When a driverless vehicle is dead, someone turns a cam with a hexagon key to raise each braked wheel. This shaft carries the cam and takes the key.

From the cam's inner face: the cam is 8 mm thick with a 16.2 mm bore and must be fixed to the shaft for good. Next, with 0.25 mm of play, comes a steel bearing block 20 mm thick with a 16 mm bore. A standard 16 x 1 mm shaft circlip holds the shaft there. The chassis wall begins at 46 mm; the key, 10 mm across flats, comes through a hole in it.

The key puts in about 17 N m, and the cam pushes back with about 530 N. It is used a few times a year, by hand, near a dusty floor.

Quantity: 300 a year, two per vehicle.

Slow and rare turning needs no hard surface, but the cam has to be welded on. That points to mild steel, S235, turned from bar and zinc plated after welding.

The running diameter is 15.96 mm, a loose fit in the 16 mm block. The shaft is 34 mm long and so ends 12 mm short of the wall. The circlip groove, 15.2 mm across and 1.1 mm wide, starts at 28.5 mm: cam, block and 0.25 mm of play on each side of the block.

The key fits inside the shaft, which saves a separate head. The hexagon is 10.1 mm across flats and runs right through, so the broach has a clear way out for its chips.

The thinnest wall is at the groove, where the hexagon's corners reach 11.7 mm across. Treated as a tube of 15.2 over 11.7 mm, 17 N m gives about 38 MPa of shear, which is low for this steel. The outer end is chamfered 0.5 mm to enter the block.

The model, in build123d:

```python
"""Lift shaft. The cam is welded on at z = 0."""

from build123d import *

UP = (Align.CENTER, Align.CENTER, Align.MIN)
LEAD_IN = 0.5
PIN_CLIP = (15.2, 1.1)
PIVOT_PIN_D = 16
BLOCK_T = 20
LIFT_L = 34
LIFT_KEY = 10
LIFT_PLAY = 0.25
CAM_T = 8
PIN_RUNNING_D = PIVOT_PIN_D - 0.04
LIFT_GROOVE_AT = CAM_T + BLOCK_T + 2 * LIFT_PLAY
LIFT_SOCKET = LIFT_KEY + 0.1

with BuildPart() as shaft:
    Cylinder(PIN_RUNNING_D / 2, LIFT_L, align=UP)
    chamfer(shaft.edges().group_by(Axis.Z)[-1], LEAD_IN)
    with BuildSketch(Plane.XY.offset(LIFT_GROOVE_AT)):
        Circle(PIVOT_PIN_D / 2)
        Circle(PIN_CLIP[0] / 2, mode=Mode.SUBTRACT)
    extrude(amount=PIN_CLIP[1], mode=Mode.SUBTRACT)
    with BuildSketch():
        RegularPolygon(LIFT_SOCKET / 2, 6, major_radius=False)
    extrude(amount=LIFT_L, mode=Mode.SUBTRACT)

result = shaft.part
```
